A syringe's barrel rests on this plate, and its flange pushes against it. Heights are from the bench, widths from the centreline, depths forward from the rear face.
- Barrels of 6.6 to 50 mm must lie centred. A clamp bar above comes down to 70 mm at the centre.
- The base's end meets the rear face: two M6 screws at ±30 mm, 10 mm up.
- 8 mm guide rods pass through at ±29 mm, 45 mm up. An 8 mm lead screw, 47 mm up, ends at a depth of 5.8 mm and must turn freely. All enter from behind.
- Two M3 standoffs in front at ±29 mm, 57.5 mm up; their ends lie at a depth of 9 mm.
- Two anchor blocks have tabs 9 mm wide and 9.5 to 10.5 mm high that enter from the front at ±27.5 mm, undersides 68 mm up. Each is pulled up with 250 N, shared with a second plate.
- Flange thrust 60 N, 145 N when blocked.
- 300 a year, no tooling.

One seat has to centre everything from 6.6 to 50 mm. An arc of 25 mm radius fits the largest barrel. At its bottom it runs into a V with 15 degree slopes, lowest at 72.5 mm, on which smaller barrels centre themselves. The smallest then reaches 79 mm, well within the clamp's range.

Such a shape costs nothing extra on a laser, so I cut it from 10 mm acrylic, together with windows of 9.6 x 10.8 mm for the tabs. About 7 mm of plate stays above each window to take the anchor's pull. If a flange bears right at the 86 mm high top edge of a blocked pump, and the base's screws alone hold the plate, the section through their holes sees 145 x 76 / (67 x 10²/6) = 9.9 MPa.

The rod holes are reamed to 8.05 mm. The lead screw gets 8.5 mm and runs clear. The plate is turned over for lead-ins at the rear, and the standoffs' seats are milled to leave 9 mm. A lower pair of 3.4 mm holes stays empty.

The model, in build123d:

```python
"""Saddle plate, drawn lying on its rear face: widths (y in the names below) run along x, heights (z in the names) along y, depths along z.
The base stands on its underside, and rods and lead screw enter there."""

from math import cos, radians, sin
from build123d import *

SHEET = 10
SHEET_BAND = 0.5  # the cast acrylic is bought graded to plus or minus this
SEAT = 9  # standoffs stand on seats milled this far from each plate's other face, so the frame's length doesn't hang on the sheet
SEAT_D = 6.5
WIDTH = 80
FRONT_TOP = 86
TOP_RADIUS = 5
FOOT_RADIUS = 2
AXIS_Z = 47
ROD_Y = 29
ROD_Z = 45
STANDOFF_RISE = 12.5
STEADY_HOLE = 8.5  # the lead screw's free end runs clear in it, and leans on it only when knocked
ROD_HOLE = 8.05
LEAD_IN = 0.8  # cut from the rear face, so it is the same on every sheet
CLEAR = {3: 3.4, 4: 4.5, 6: 6.6}
MODULE = 20
CELLS = 4
BASE_SCREW_Y = MODULE * (CELLS - 1) / 2
BARREL_MAX = 50
SEAT_Z = 72.5  # bottom of the seat's V
SEAT_SLOPE = 15
SHOULDER_RADIUS = 2
STUD_Y = 27.5
ANCHOR_Z = 68
REAR_TAB = 9  # narrower than the anchor's tab for the second plate, so that an anchor goes in one way round only
TAB_PLAY = 0.3
WINDOW_HEIGHT = SHEET + SHEET_BAND + TAB_PLAY
BARREL_Z = SEAT_Z + BARREL_MAX / 2 / cos(radians(SEAT_SLOPE))  # axis of the largest barrel


def pair(y, z):
    return [(-y, z), (y, z)]


RODS = pair(ROD_Y, ROD_Z)
UPPER_STANDOFFS = pair(ROD_Y, ROD_Z + STANDOFF_RISE)
STANDOFFS = UPPER_STANDOFFS + pair(ROD_Y, ROD_Z - STANDOFF_RISE)
BASE_SCREWS = pair(BASE_SCREW_Y, MODULE / 2)
TOP, UNDER = Plane.XY.offset(SHEET), Rot(Y=180)  # where holes start: on a plate's top face, or from below


def plate_outline(bottom, top):
    with BuildSketch() as outline:
        with Locations((0, (bottom + top) / 2)):
            Rectangle(WIDTH, top - bottom)
        fillet(outline.vertices().group_by(Axis.Y)[-1], TOP_RADIUS)
        fillet(outline.vertices().group_by(Axis.Y)[0], FOOT_RADIUS)
    return outline.sketch


def front_blank(bottom, tab, opening=0):
    """The seat's arc takes the largest barrel; its V centres the smallest and lifts it to the clamp."""
    radius, slope = BARREL_MAX / 2, radians(SEAT_SLOPE)
    touch_y, touch_z = radius * sin(slope), BARREL_Z - radius * cos(slope)
    with BuildSketch() as blank:
        add(plate_outline(bottom, FRONT_TOP))
        with BuildLine():
            Polyline((-touch_y, touch_z), (0, SEAT_Z), (touch_y, touch_z))
            ThreePointArc((touch_y, touch_z), (0, BARREL_Z + radius), (-touch_y, touch_z))
        make_face(mode=Mode.SUBTRACT)
        fillet(blank.vertices().group_by(Axis.Y)[-1].sort_by(Axis.X)[1:3], SHOULDER_RADIUS)
        with Locations(*pair(STUD_Y, ANCHOR_Z + WINDOW_HEIGHT / 2)):
            Rectangle(tab + 2 * TAB_PLAY, WINDOW_HEIGHT, mode=Mode.SUBTRACT)
        if opening:
            with Locations((0, AXIS_Z)):
                Circle(opening / 2, mode=Mode.SUBTRACT)
    return blank.sketch


with BuildPart() as plate:
    extrude(front_blank(0, REAR_TAB), SHEET)
    with Locations(*STANDOFFS):
        Hole(CLEAR[3] / 2)
    with Locations(*BASE_SCREWS):
        Hole(CLEAR[6] / 2)
    with Locations(TOP), Locations(*UPPER_STANDOFFS):
        Hole(SEAT_D / 2, SHEET - SEAT)
    with Locations(UNDER):
        with Locations(*RODS):
            CounterSinkHole(ROD_HOLE / 2, ROD_HOLE / 2 + LEAD_IN, counter_sink_angle=90)
        with Locations((0, AXIS_Z)):
            CounterSinkHole(STEADY_HOLE / 2, STEADY_HOLE / 2 + LEAD_IN, counter_sink_angle=90)

result = plate.part
```
